The plug is the turning part of a three-way valve for acids, peroxide and bleach. It always joins two neighbouring ports. Zero is the plane of the ports; distances run rearward.

The body's seat is a 1:5 taper, 7 across at zero, reaching from 4.5 ahead to 5 behind. Three ports of 1.5 open into it at 120°; seen from the front, the intake port comes next clockwise after the syringe port. Behind the taper is a 12 mm bore with a 2 mm weep hole centred at 6.2. An O-ring, 9.5 × 1.5, must seal this bore behind the weep hole.

A steel drive cap turns the plug and presses it forward with 35 N, which its spring lets fall to 30 N after 1.5 of travel. Its fork is 7 wide and 5.7 deep, with its floor at 18.5. With the intake and syringe ports joined, the fork's faces are square to the syringe port's axis, and its middle lies 0.5 off centre, away from that port.

Line pressure can reach 18 bar and torque 0.21 N m. Allow 1.5 of forward travel for wear, with the ports still fully open. We need 400 a year.

PTFE stands all three reagents and turns against the seat without grease. Taper, head and ring groove are turned in one chucking, so they run true.

The taper's land runs from 3 ahead of the ports to 4.5 behind. That leaves 1.5 free at the front for wear. The 35 N on about 15 mm² of projected area seats it with 2.3 MPa when new, above the line's 1.8. Behind the land, from 4.5 to 7, the neck is turned down to 7.4. After the whole travel the seat is 7.6 across where the neck begins, so the neck stays clear of it, the area stays near 15 mm², and the remaining 30 N hold 20 bar. A neck of 7.9, level with the land's end, would bed into the seat too: with 30 N on about 18 mm², the worn plug would hold only 16 bar, 2 short of the line's 18.

Two mouths 120° apart are joined by drillings of 1.5 that meet inside. Each mouth is a slot 1.6 wide and 3.1 long, set toward the rear, so a port stays open through the whole travel.

The head is 11.9 across, loose in its bore, and starts at 7. The O-ring's groove begins at 9, so even after 1.5 of wear it stays behind the weep hole.

A tongue 7.04 thick and 6 long is a push fit in the fork. Being 0.5 off centre, it fits one way only. The mouths are milled at an angle taken from it.

The part in CadQuery (millimetres):

```python
"""Valve plug. The V-shaped channel in its taper joins two neighbouring ports; an O-ring seals its head, and its tongue is a push fit in the drive cap.
z runs rearward, with the plane of the ports at z = -12; +y points away from the syringe port."""

from math import cos, radians, sin, tan
import cadquery as cq

PLUG_D = 7
PLUG_TAPER = 1 / 5
LAND_ENDS = (-15, -7.5)
NECK_D = 7.4  # behind the land; it stays clear of the seat through the whole travel
PLUG_TRAVEL = 1.5
CHANNEL_D, MOUTH_WIDE, MOUTH_FLOOR = 1.5, 1.6, 2.4  # the channel's mouths are slots, longer than the ports by that travel
SEAL_BORE, SEAL_BORE_END, PLUG_PLAY, PLUG_RING, PLUG_RING_X = 12, -7, 0.1, (9.5, 1.5), -2
TONGUE = (7, 6)
TANG_OFFSET = 0.5
TANG_LEAD = 0.5
SYRINGE_X = -12
PORTS = {"inlet": 30, "outlet": 150, "syringe": 270}  # degrees from +x toward +y


def taper(x):
    """The diameter of the valve's plug and its seat."""
    return PLUG_D + (x - SYRINGE_X) * PLUG_TAPER


def polar(centre, radius, angle):
    return centre[0] + radius * cos(radians(angle)), centre[1] + radius * sin(radians(angle))


def point(d):
    """Length of the point of a 118 degree drill."""
    return d / 2 / tan(radians(59))


PLUG_END = 6.5


def port(angle, radius, x=SYRINGE_X):
    """The plane that looks out along a port of the valve."""
    return cq.Plane(origin=(*polar((0, 0), radius, angle), x), xDir=(0, 0, 1), normal=(*polar((0, 0), 1, angle), 0))


PLUG_HEAD, HEAD_START = SEAL_BORE - PLUG_PLAY, SEAL_BORE_END + PLUG_TRAVEL + 0.5
PLUG_GROOVE = (PLUG_RING_X - 1, PLUG_RING_X + 1)
PLUG_PROFILE = [(0, LAND_ENDS[0]), (taper(LAND_ENDS[0]) - 0.6, LAND_ENDS[0]), (taper(LAND_ENDS[0] + 0.3), LAND_ENDS[0] + 0.3), (taper(LAND_ENDS[1]), LAND_ENDS[1]),
                (NECK_D, LAND_ENDS[1]), (NECK_D, HEAD_START), (PLUG_HEAD - 0.6, HEAD_START), (PLUG_HEAD, HEAD_START + 0.3),
                (PLUG_HEAD, PLUG_GROOVE[0]), (PLUG_RING[0], PLUG_GROOVE[0]), (PLUG_RING[0], PLUG_GROOVE[1]), (PLUG_HEAD, PLUG_GROOVE[1]),
                (PLUG_HEAD, PLUG_END), (0, PLUG_END)]
CHANNEL_X, CHANNEL_DEEP, TONGUE_T = SYRINGE_X + PLUG_TRAVEL / 2, MOUTH_FLOOR + 0.4, TONGUE[0] + 0.04

plug = cq.Workplane("XZ").polyline([(d / 2, z) for d, z in PLUG_PROFILE]).close().revolve(360, (0, 0), (0, 1))

drill = (
    cq.Workplane("XZ")
    .polyline([(0, 0), (CHANNEL_D / 2, 0), (CHANNEL_D / 2, -CHANNEL_DEEP), (0, -CHANNEL_DEEP - point(CHANNEL_D))])
    .close()
    .revolve(360, (0, 0), (0, 1))
)
mouths = [port(PORTS[name], MOUTH_FLOOR, CHANNEL_X) for name in ("inlet", "syringe")]
for mouth in mouths:
    slot = cq.Workplane(mouth).slot2D(PLUG_TRAVEL + MOUTH_WIDE, MOUTH_WIDE).extrude(PLUG_D / 2)
    plug = plug.cut(slot).cut(drill.val().moved(mouth.location))

for side in (-1, 1):
    flank = [(TONGUE_T / 2 - TANG_LEAD, 0), (TONGUE_T / 2, -TANG_LEAD), (TONGUE_T / 2, -TONGUE[1]),
             (PLUG_HEAD, -TONGUE[1]), (PLUG_HEAD, 0)]
    plug = plug.cut(
        cq.Workplane("YZ", origin=(0, TANG_OFFSET, PLUG_END))
        .polyline([(side * y, z) for y, z in flank])
        .close()
        .extrude(PLUG_HEAD, both=True)
    )

result = plug
```
